- Gives a pool robot at least 3 N of lift in its nose, to help it up walls.
- Datum: the ground under the rear axle; x forward, z up, in mm.
- Behind: the chassis' front wall, at x 246.7 at z 94 and x 247.6 at z 179.
- At the sides: brackets from z 160 to 186, which reach forward to x 259.5 at most. Their inner faces are at y ±111.1 at z 179 and ±111.3 at z 160.
- Below: a support arm whose top meets the wall at z 94.
- Above: a ledge at z 179.2. Between z 148 and 178 a wall in front comes no closer than x 274.4.
- Brushes of 50 mm radius turn about x 299.7, z 48.6.
- It must stay put without screws or glue. Always wet, chlorinated, down to pool depth.
- 20,000 a year.

3 N needs at least 0.3 litres of water displaced, in a gap that is wide but shallow. I fill it with closed-cell foam, expanded polypropylene. A hollow moulding could leak and would then lose its lift.

The main slab is 226 mm wide, 85 mm high and about 16 mm thick. It stays about 8 mm clear of the brushes at its lower front edge. Higher up there is more room, so a step 160 mm wide and 30 mm high adds another 10 mm of thickness. Together that is about 0.36 litres, or 3.5 N less the foam's small weight.

The brackets squeeze the slab and hold it during assembly. Moulded foam of this width can come out 1 mm narrower on each side. A slab of 223 mm, only 0.1 to 0.4 mm wider than the gap on each side, would then drop out before the ledge is in place. At 226 mm it is 1.6 to 1.9 mm wider on each side, so at least 0.6 mm of squeeze is left. After assembly, arm and ledge shut it in. Beads are expanded in a closed tool, and the sides have 1.5° of draft towards the front, so that it comes out cleanly.

The part in build123d (millimetres):

```python
"""Nose float. Stands on the support arm, squeezed between the brackets; the ledge above and the wall in front shut it in."""

import math
from build123d import *

DRAFT = 0.7
FLOOR_Z = 24
FRONT_WALL_X, WALL_LEAN = 246, 0.01
NOSE_FLOAT_Y, NOSE_FLOAT_Z, NOSE_FLOAT_X = 113, (94, 179), (264, 274)
RECESS_FLOOR = 150


def slope(angle):
    return math.tan(math.radians(angle))


def oblong(x0, x1, y0, y1, r=0):
    return [(x0, y0, r), (x1, y0, r), (x1, y1, r), (x0, y1, r)]


def outline(corners, inset=0.0, plane=Plane.XY):
    """The sketch through corners (x, y, radius), drawn in by inset."""
    if sum(a[0] * b[1] - a[1] * b[0] for a, b in zip(corners, corners[1:] + corners[:1])) < 0:
        corners = corners[::-1]
    points, bends = [Vector(*c[:2]) for c in corners], []
    for k, p in enumerate(points):
        a, b = (p - points[k - 1]).normalized(), (points[(k + 1) % len(points)] - p).normalized()
        turn = math.atan2(a.cross(b).Z, a.dot(b))
        inward = Vector(0, 0, 1).cross(a + b).normalized()
        p, r = p + inward * (inset / math.cos(turn / 2)), corners[k][2] if len(corners[k]) > 2 else 0
        r = max(r - math.copysign(1, turn) * inset, 0.3) if r else 0
        reach = r * math.tan(abs(turn) / 2)
        bends.append([p - a * reach, p + inward * math.copysign(r / math.cos(turn / 2) - r, turn), p + b * reach] if r else [p])
    edges = []
    for bend, following in zip(bends, bends[1:] + bends[:1]):
        if len(bend) > 1:
            edges.append(Edge.make_three_point_arc(*bend))
        edges.append(Edge.make_line(bend[-1], following[0]))
    return plane.location * Face(Wire(edges))


def ruled(*sketches):
    """A loft with straight flanks; those that are flat become true planes."""
    faces = Solid.make_loft([s.outer_wire() for s in sketches], ruled=True).faces()
    return Solid(Shell([Face(f.outer_wire()) if f.geom_type == GeomType.BSPLINE and f.is_planar else f for f in faces]))


def prism(corners, z0, z1, inset=0.0, draft=DRAFT, plane=Plane.XY):
    """A drafted extrusion, narrowing from z0 to z1."""
    if not draft:
        return Solid.extrude(outline(corners, inset, plane.offset(z0)), plane.z_dir * (z1 - z0))
    return ruled(outline(corners, inset, plane.offset(z0)), outline(corners, inset + abs(z1 - z0) * slope(draft), plane.offset(z1)))


def front_wall(z):
    return FRONT_WALL_X + (z - FLOOR_Z) * WALL_LEAN


(low, top), wall = NOSE_FLOAT_Z, front_wall(NOSE_FLOAT_Z[1])
with BuildPart() as slab:
    add(prism(oblong(-NOSE_FLOAT_Y, NOSE_FLOAT_Y, low, top, 4), wall, NOSE_FLOAT_X[0], draft=1.5, plane=Plane.YZ))
    add(prism(oblong(-80, 80, RECESS_FLOOR - 2, top - 1, 4), wall, NOSE_FLOAT_X[1], draft=1.5, plane=Plane.YZ))

result = slab.part
```
